- Where it sits: the inner corner between a cart's crossbeam and the leg that hangs from it, one on each side.
- Datum: the corner itself, where the leg's inner face meets the beam's underside at 90°.
- Beam: 40 mm square tube, 3 mm wall. Leg: tube 40 mm wide across the cart, 3 mm wall. A weld bead runs round the joint between them.
- A 25 mm axle comes 4 mm out of the leg's inner face, centred 132 mm below the datum. It is welded all round, and the torch needs room.
- Load: the wheel stands outboard and tries to open the corner with 505 N m in a bump.
- Yearly number 40,000; outdoor use.

The moment opens the corner, so the gusset works in tension between beam and leg. Alone, the leg would pass 505 N m into the beam over its own 40 mm width, a pair of forces of about 12.6 kN. A gusset reaching 64 mm along the beam widens that base to 104 mm and brings the forces down to about 4.9 kN.

Down the leg it reaches 72 mm. That leaves 47 mm above the axle for the torch.

It is a triangle of 4 mm S235 plate. The inner corner is cut off at 6 mm on each edge to pass over the bead between leg and beam. The two tips end in blunt 4 mm edges with 2 mm radii, because a knife-edge would burn away in welding.

The piece is flat and has no holes, so one blanking stroke makes it. The same blank turned over serves the other side.

The part in CadQuery (millimetres):

```python
"""Gusset, lying flat: the origin is the corner, X runs along the beam and Y down the leg."""

import cadquery as cq

GUSSET_W, GUSSET_H, GUSSET_T = 64, 72, 4
GUSSET = [(6, 0, 0), (GUSSET_W, 0, 0), (GUSSET_W, 4, 2), (4, GUSSET_H, 2), (0, GUSSET_H, 0), (0, 6, 0)]

gusset = cq.Workplane("XY").polyline([c[:2] for c in GUSSET]).close().extrude(GUSSET_T)

for x, y, r in GUSSET:
    if r:
        corner = cq.selectors.NearestToPointSelector((x, y, GUSSET_T / 2))
        gusset = gusset.edges("|Z").edges(corner).fillet(r)

result = gusset
```
